Two small propellers hold a diving model at depth or push it ahead. Each should give about 3 N standing still, and must also run in reverse.

- Drive: an ungeared motor, 7,800 rpm free, rated 0.022 N·m. Bevel gears and seals take part of that.
- Shaft: 3 mm, with a 6 mm shoulder as datum. Its M3 thread begins 6 mm beyond the shoulder and ends at 11.6 mm; a nut 4 mm high clamps the propeller.
- Guard ring: 43.2 mm bore, from 1 to 5.5 mm beyond the shoulder. Out to 20 mm radius the spokes end 1.2 mm short of the shoulder's plane; beyond that they rise to the ring.
- Fresh or chlorinated water.
- Both propellers are of one hand, right-handed.
- 24 a year.

The motor is fast and weak for a propeller, so diameter comes from the guard and pitch from the torque. At 40 mm the tips clear the ring by 1.6 mm. A pitch of 13 mm and three narrow blades, at most 8 mm in chord, should take 0.012 to 0.014 N·m at 7,300 rpm and give 3.1 N. These are estimates to be tested in a tank, but they leave room for gear and seal losses.

The sections are lens-shaped with the same curve on both faces, since the propeller also runs backwards. They thin from about 1.6 mm at the hub to 1 mm at the tip. A third of the thrust on each blade bends its root to about 6 MPa, which printed resin carries. Printing also suits the twist, from 27° at the hub to 6° at the tip.

The hub is 8 mm across and 7 mm long, so it covers the start of the thread and the nut clamps it on the shoulder. Its bore is 3.2 mm.

CAD program (build123d, mm):

```python
"""Lift propeller."""

import math
from build123d import *

FORE, AFT, PORT, STARBOARD, UP, DOWN = (Vector(v) for v in [(1, 0, 0), (-1, 0, 0), (0, 1, 0), (0, -1, 0), (0, 0, 1), (0, 0, -1)])
LIFT_D = 40
LIFT_PITCH = 13
LIFT_BLADES = 3
LIFT_HUB = 7
LIFT_LINES = ((3, 6, 1.6), (9, 8, 1.4), (15, 8, 1.2), (20.4, 4, 1))


def boss(starts, way, d, length, mode=Mode.ADD):
    """A cylinder from one point, or from each of a list of points."""
    with Locations(*[Plane(start, z_dir=way) for start in (starts if isinstance(starts, list) else [starts])]):
        Cylinder(d / 2, length, align=(Align.CENTER, Align.CENTER, Align.MIN), mode=mode)


def hole(starts, way, d, depth):
    boss(starts, way, d, depth, Mode.SUBTRACT)


def polar(radius, degrees):
    return radius * math.cos(math.radians(degrees)), radius * math.sin(math.radians(degrees))


def blades(lines, pitch, count, d, z):
    """Right-handed blades about z, lofted through lens-shaped sections that twist to an even pitch."""
    with BuildPart() as blade:
        for radius, chord, thickness in lines:
            rise = math.degrees(math.atan(pitch / (2 * math.pi * radius)))
            with BuildSketch(Plane((radius, 0, z), x_dir=(0, *polar(1, rise)), z_dir=FORE)):
                with BuildLine():
                    edge = thickness * 0.28
                    top = ThreePointArc((-chord / 2, edge), (0, thickness / 2), (chord / 2, edge))
                    under = ThreePointArc((chord / 2, -edge), (0, -thickness / 2), (-chord / 2, -edge))
                    Line(top @ 1, under @ 0)
                    Line(under @ 1, top @ 0)
                make_face()
        loft()
        boss((0, 0, z - d), UP, d, 2 * d, Mode.INTERSECT)
    with PolarLocations(0, count):
        add(blade.part)


with BuildPart() as propeller:
    boss((0, 0, 0), UP, 8, LIFT_HUB)
    blades(LIFT_LINES, LIFT_PITCH, LIFT_BLADES, LIFT_D, LIFT_HUB / 2)
    hole((0, 0, 0), UP, 3.2, LIFT_HUB)

result = propeller.part
```
